This block joins an exoskeleton's knee drive to the two tubes of the thigh. Heights count up from the knee axis, x outward from the drive's inner face, y from the middle plane.

The drive ends in a flat lug at height 80, 47 mm deep and 64 wide. It has M6 threads at x = 11.5 and 38.5, y = ±24, and an 8 mm dowel at x = 25. The tubes are 24.7 mm outside, 19 inside, at x = 45, y = ±22. One 8 mm pin crosses both, 16 mm above their lower ends, and must slide out by hand when the thigh is taken apart.

Covers need M4 threads at height 90: two at x = 61, y = ±14, and one at x = 23 on the front, where the cover seats 41 mm ahead of the middle plane. A cable clip needs one at x = 61, height 112, 8.5 mm ahead of the middle plane.

Loads: 200 Nm of knee torque, and 2,000 N at a foot 143 mm inboard of the tubes. Make it fit either leg. Ten a year.

Fitting either leg means symmetry front to back, so the threads for the front cover and the clip are doubled. Sockets, cross hole and seat need good alignment: milled from 7075 bar.

The foot of the block is 18 mm thick and covers the lug. Above it a column 32 mm thick holds both tubes in sockets 32 mm deep. The column is set back to x = 29, which leaves the inner two M6 heads free from above. The outer two lie under the tubes and are tightened down through the sockets before the tubes go in.

Knee torque becomes a push and a pull: 200 / 0.044 = 4.5 kN a tube. The push lands on the socket's floor. The pull shears the pin in two planes at 45 MPa. The foot's offset pulls at the outer screw row. About the inner row, 27 mm away, that is 2,000 x 109.5 / 27 / 2 = 4.1 kN a screw. Knee torque adds 200 / 0.048 / 2 = 2.1 kN to one of the two, so the worst screw carries 6.2 kN. An M6 of class 8.8, tightened to 10 Nm, clamps with about 9 kN, so the joint stays shut. The pin hole is reamed to 8.03 mm so the pin slides by hand.

CAD program (build123d, mm):

```python
"""Knee block. z counts up from the knee axis, y backward from the middle plane.

x counts from the exoskeleton's middle: the drive's inner face lies at x = 218.
"""

import math
from build123d import *

KNEE_X = 243
HIP_X = 272
PITCH = {2.5: 0.45, 3: 0.5, 4: 0.7, 5: 0.8, 6: 1.0, 8: 1.25, 10: 1.5}
CLEAR = {2.5: 2.9, 3: 3.4, 4: 4.5, 5: 5.5, 6: 6.6, 8: 9}
COUNTERBORE = {3: 6, 4: 8, 5: 10, 6: 11, 8: 14.5}
LEAD_IN = 0.5
BOND = 0.05
RUN = 0.03
PIN_D, FIT_D = 8, 8 + RUN  # dowels and fitted pins, and the holes that they slip into
DRUM_H = 47
COVER_T = 3
DRUM_MID = (DRUM_H + COVER_T) / 2
LUG_R = 80
LUG_SCREWS = [(y, DRUM_MID + z) for y in (-24, 24) for z in (-13.5, 13.5)]
FORK_OUT_Z = 52.5
TUBE_X, TUBE_Y, TUBE_BLOCK_W = 263, 22, 82
SLIDER_D = 24.7
SLIDER_Z = 98
KNEE_BLOCK_X = 279
KNEE_BLOCK_TOP = 130
KNOB_Z = 114
HIP_CLIP = (-31, 300)
KNEE_CLIP = (3, 112)
CLIP_REACH = 11.5
FRONT_LOW_SCREW = (241, 90)
HANDLE_X, HANDLE_T = 328, 8
BLADE_SCREWS_LOW, BLADE_SCREWS_TOP = [(y, 90) for y in (-14, 14)], [(38, 380), (62, 480)]
ADD = Mode.ADD
CUT = Mode.SUBTRACT
UP = (0, 0, 1)
DOWN = (0, 0, -1)
OUT = (1, 0, 0)
FRONT = (0, -1, 0)
BACK = (0, 1, 0)
HANGING = (Align.CENTER, Align.CENTER, Align.MAX)


def spot(x, y, z, way=UP, across=None):
    """A place whose own z points along way."""
    return Location(Plane(origin=(x, y, z), z_dir=way, x_dir=across or (BACK if abs(way[0]) > 0.9 else Vector(OUT) - Vector(way) * way[0])))


def spots(points, z, way=UP):
    return [spot(x, y, z, way) for x, y in points]


def outline(corners, radius=0):
    """A face through corners (x, y) or (x, y, radius)."""
    ends = []
    for before, corner, after in zip([corners[-1], *corners], corners, [*corners[1:], corners[0]]):
        here, r = Vector(corner[:2]), corner[2] if len(corner) > 2 else radius
        a, b = (Vector(before[:2]) - here).normalized(), (Vector(after[:2]) - here).normalized()
        half = math.acos(a.dot(b)) / 2
        ends.append((here + a * (r / math.tan(half)), here + (a + b).normalized() * (r / math.sin(half) - r), here + b * (r / math.tan(half))))
    with BuildSketch() as sketch:
        with BuildLine():
            for (start, middle, end), (following, *_) in zip(ends, [*ends[1:], ends[0]]):
                if (end - start).length > 1e-6:
                    ThreePointArc(start, middle, end)
                if (following - end).length > 1e-6:
                    Line(end, following)
        make_face()
    return sketch.sketch


def rectangle(x0, x1, y0, y1, radius=0):
    return outline([(x0, y0), (x1, y0), (x1, y1), (x0, y1)], radius)


def slab(face, low, high, mode=ADD, plane=Plane.XY):
    extrude(plane.offset(low) * face, high - low, dir=plane.z_dir, mode=mode)


def turned(*rows, mode=ADD, at=Location()):
    """Revolves a closed profile of (diameter, z) or (diameter, z, chamfer) about z."""
    points = []
    for before, row, after in zip([rows[-1], *rows], rows, [*rows[1:], rows[0]]):
        here = Vector(row[0] / 2, row[1])
        points += [here + (Vector(other[0] / 2, other[1]) - here).normalized() * row[2] for other in (before, after)] if len(row) > 2 else [here]
    with BuildSketch(Plane.XZ) as profile:
        with BuildLine():
            Polyline(*points, close=True)
        make_face()
    revolve(at * profile.sketch, Axis.Z.located(at), mode=mode)


def drilled(d, depth, places, mode=CUT):
    with Locations(*places):
        Cylinder(d / 2, depth, align=HANGING, mode=mode)


def tapped(d, depth, places, blind=True):
    drilled(d, depth, places)
    if blind:
        drilled(round(d - PITCH[d], 1), depth + 2 * PITCH[d], places)


def cleared(d, depth, places, counterbore=0):
    drilled(CLEAR[d], depth, places)
    if counterbore:
        drilled(COUNTERBORE[d], counterbore, places)


def seat(place, *steps):
    """A stepped bore with a lead-in at its mouth: (diameter, depth) from the mouth inward."""
    rows, top = [(0, 0), (steps[0][0] + 2 * LEAD_IN, 0)], -LEAD_IN
    for d, depth in steps:
        rows += [(d, top), (d, -depth)]
        top = -depth
    turned(*rows, (0, top), mode=CUT, at=place)


def blade_places():
    return [spot(KNEE_BLOCK_X, y, z, OUT) for y, z in BLADE_SCREWS_LOW] + [spot(HANDLE_X + HANDLE_T, y, z, OUT) for y, z in BLADE_SCREWS_TOP]


TUBES = [(TUBE_X, y) for y in (-TUBE_Y, TUBE_Y)]
HIP_FLOOR, KNEE_FLOOR = HIP_X - DRUM_MID, KNEE_X - DRUM_MID


def tube_bolt(z):
    return [spot(TUBE_X, -TUBE_BLOCK_W / 2, z, FRONT)]


def on_both_faces(points):
    return [spot(x, hand * TUBE_BLOCK_W / 2, z, (0, hand, 0)) for x, z in points for hand in (1, -1)]


def clip_places():
    """Two cable clips, the second of them on this block; their screws lie toward their own x."""
    return [spot(HIP_FLOOR + FORK_OUT_Z, *HIP_CLIP, OUT, BACK), spot(KNEE_BLOCK_X, *KNEE_CLIP, OUT, FRONT)]


def clip_screws(k):
    """One for each leg, as the blocks are turned round on the right."""
    x, y, z = (clip_places()[k] * Pos(CLIP_REACH, 0)).position
    return [spot(x, hand * y, z, OUT) for hand in (1, -1)]


half = TUBE_BLOCK_W / 2
with BuildPart() as block:
    slab(rectangle(KNEE_FLOOR, KNEE_BLOCK_X, -half, half, 3), LUG_R, KNEE_BLOCK_TOP)
    slab(rectangle(KNEE_FLOOR - 1, TUBE_X - 16, -half - 1, half + 1), SLIDER_Z, KNEE_BLOCK_TOP, CUT)
    for place in spots(TUBES, KNEE_BLOCK_TOP):
        seat(place, (SLIDER_D + BOND, KNEE_BLOCK_TOP - SLIDER_Z))
    cleared(6, SLIDER_Z - LUG_R, spots([(KNEE_FLOOR + z, y) for y, z in LUG_SCREWS], SLIDER_Z), counterbore=SLIDER_Z - LUG_R - 9)
    drilled(PIN_D + RUN, 8, [spot(KNEE_X, 0, LUG_R, DOWN)])
    drilled(FIT_D, TUBE_BLOCK_W, tube_bolt(KNOB_Z))
    tapped(4, 6.5, clip_screws(1))
    tapped(4, 9.5, blade_places()[:2])
    tapped(4, 9.5, on_both_faces([FRONT_LOW_SCREW]))

result = block.part
```
